A 3000 rpm brushless motor needs a hub that carries its magnet ring on the shaft. We build 40 motors a year, one hub in each.

Datum is the face of the front ball bearing, z along the shaft. The shaft is ground to 20.01 mm. The bearing's inner ring is 27 mm across at the datum, and its outer ring and the housing wall end level with it; the hub may touch neither of those. The magnet ring has a 51.00 bore and 61.8 outside diameter, and must sit from z 6 to z 33. It turns in a 63 mm stator bore, so it has only 0.6 mm of air. The front winding reaches from z 2.5 to z 8, with an inside diameter of 65.6. The rear bearing starts at z 48.

Peak torque is 5 N m, in both directions. The magnets must never creep along the shaft.

With 0.6 mm of air gap, run-out matters most. The hub is turned from C45 bar, with bore and magnet seat cut in one chucking so that they share an axis.

A 26 mm collar, 3 long, bears on the bearing's inner ring only. It holds the 56 mm flange 3 mm off the housing wall. The flange is 3 thick and stops the magnet ring at z 6; it clears the winding by 4.8 mm all round. The seat behind it is turned to 50.96 across and is 27 long. The press fit on the shaft swells it by about 0.012, which leaves 0.014 mm a side for adhesive. At 5 N m the bond sees under 0.1 MPa.

The bore is 19.98, a press fit of 0.03 on the shaft. Over 33 mm that gives about 130 MPa of pressure and, at a friction of 0.12, some 300 N m of grip, so a key would add nothing. Lead-ins of 0.5 mm start the shaft and the ring.

CAD program (OpenSCAD, mm):

```openscad
// Rotor hub. The bearing's face, the brief's datum, lies at z = 14 here.

$fn = 96;

BEARING_6004 = [20, 42, 12];
MOTOR_WALL = 14;
STATOR_L = 23;
STATOR_AT = 22;
MAGNET_BORE = 51;

lead = 0.5;  // lead-in at both ends, outside and in the bore
end = STATOR_AT + STATOR_L + 2;

shaft_r = 26 / 2;
flange_r = (MAGNET_BORE + 5) / 2;
rotor_r = (MAGNET_BORE - 0.04) / 2;
bore_r = (BEARING_6004[0] - 0.02) / 2;

// (radius, z) points, turned about z
module hub() {
    rotate_extrude()
        polygon([
            // outside, upwards
            [shaft_r - lead, MOTOR_WALL],
            [shaft_r, MOTOR_WALL + lead],
            [shaft_r, STATOR_AT - 5],
            [flange_r, STATOR_AT - 5],
            [flange_r, STATOR_AT - 2],
            [rotor_r, STATOR_AT - 2],
            [rotor_r, end - lead],
            [rotor_r - lead, end],
            // bore, downwards
            [bore_r + lead, end],
            [bore_r, end - lead],
            [bore_r, MOTOR_WALL + lead],
            [bore_r + lead, MOTOR_WALL]
        ]);
}

hub();
```
